This is the fixed core of a drone's outrunner motor. It holds the stator and the rotor's bearings. Datum: mounting face z = 0 on the rotor axis.

- Four M4 screws at x = ±15, y = ±18.5 go down through the mounting face.
- Stator: bore 62 mm, outside 96 mm, 20 mm high, underside at z = 11.5. The magnets run 0.5 mm outside it.
- Two ball bearings, 12 × 28 × 8 mm, with a 10 mm spacer between their inner rings. A 16 mm shaft head, 2.5 mm thick, turns under the lower one.
- Phase wires rise through a 7 mm hole at x = −38.5.
- The rotor, 104 mm across, starts at z = 9 and closes over the top at z = 36.
- Peak torque 11.4 N·m; thrust 216 N, pulling upward.
- The part stands on a housing that covers y = ±25. Cooling air must reach the windings from below, beside that housing. 900 a year.

The 0.5 mm gap depends on stator and bearings sharing one axis. The part is therefore turned from 6061, with both seats cut in one chucking: 61.96 mm for the stator and 27.985 mm for a light press on the bearings.

The stator rests on a 66 mm shoulder and is bonded. Peak torque is 11.4 / 0.031 = 368 N at the seat, or 0.09 MPa over the bond.

The lower bearing sits on a lip with a 24 mm bore, in which the shaft head turns freely. Thrust pulls upward, so a circlip in a 29.4 mm groove holds the upper bearing.

Four pockets between the two seats take the M4 heads and save weight; 4 mm spokes stay between them. Twelve 7 mm holes lie at 38.5 mm radius: one passes the wires, and the six beside the housing let in air. The top ends at z = 35, 1 mm under the rotor.

The model, in CadQuery:

```python
"""Motor base."""

import cadquery as cq

M4 = 4
CLEAR = {3: 3.4, 4: 4.5, 5: 5.5, 6: 6.6}
LEAD = 0.5  # lead-in chamfers
POD_SCREWS = [(x, y) for x in (-15, 15) for y in (-18.5, 18.5)]
PHASE_X, PHASE_HOLE = -38.5, 7
BASE_D, BASE_FOOT, BASE_T, BASE_H = 96, 86, 5, 35
STATOR_BORE = 62
STATOR_Z = 11.5
STATOR_SHOULDER = 66
BASE_POCKET, BASE_SPOKE, BASE_VENTS = (17.5, 28.5), 4, 12
BEARING_OD = 28
BEARING_W = 8
BEARING_SEAT = BEARING_OD - 0.015  # N7
BEARING_LIP = 24
SPACER_L = 10
BEARING_Z = (BASE_T, BASE_T + BEARING_W + SPACER_L)
CLIP_Z = BEARING_Z[1] + BEARING_W
CLIP_SLOT = 1.3  # DIN 472 28 x 1.2


def sector(radii, spoke):
    """A pocket between two radii and two spokes, over the first quadrant."""
    quadrant = cq.Workplane("XY").box(BASE_D, BASE_D, 2 * BASE_H, centered=False).translate((spoke / 2, spoke / 2, 0))
    return (
        cq.Workplane("XY", origin=(0, 0, BASE_T))
        .circle(radii[1])
        .circle(radii[0])
        .extrude(BASE_H)
        .intersect(quadrant)
        .edges("|Z")
        .fillet(4.5)
    )


def base_outside():
    return [
        (BASE_FOOT / 2, 0),
        (BASE_D / 2, BASE_T - 1),
        (BASE_D / 2, BASE_T),
        (STATOR_SHOULDER / 2, BASE_T),
        (STATOR_SHOULDER / 2, STATOR_Z),
        (STATOR_BORE / 2 - 0.02, STATOR_Z),
        (STATOR_BORE / 2 - 0.02, BASE_H - LEAD),
        (STATOR_BORE / 2 - 0.02 - LEAD, BASE_H),
    ]


BASE_VENT_D = PHASE_HOLE
INTERNAL_CIRCLIP_GROOVE = 29.4  # groove diameter

pocket, seat = sector(BASE_POCKET, BASE_SPOKE), BEARING_SEAT / 2
base = (
    cq.Workplane("XZ")
    .polyline([
        (BEARING_LIP / 2, 0),
        *base_outside(),
        (seat + LEAD, BASE_H),
        (seat, BASE_H - LEAD),
        (seat, CLIP_Z + CLIP_SLOT),
        (INTERNAL_CIRCLIP_GROOVE / 2, CLIP_Z + CLIP_SLOT),
        (INTERNAL_CIRCLIP_GROOVE / 2, CLIP_Z),
        (seat, CLIP_Z),
        (seat, BASE_T),
        (BEARING_LIP / 2, BASE_T),
    ])
    .close()
    .revolve(360, (0, 0, 0), (0, 1, 0))
)
for angle in range(0, 360, 90):
    base = base.cut(pocket.rotate((0, 0, 0), (0, 0, 1), angle))

screws = cq.Workplane("XY").pushPoints(POD_SCREWS).circle(CLEAR[M4] / 2).extrude(BASE_T)
vents = cq.Workplane("XY").polarArray(-PHASE_X, 180, 360, BASE_VENTS).circle(BASE_VENT_D / 2).extrude(BASE_T)

result = base.cut(screws).cut(vents)
```
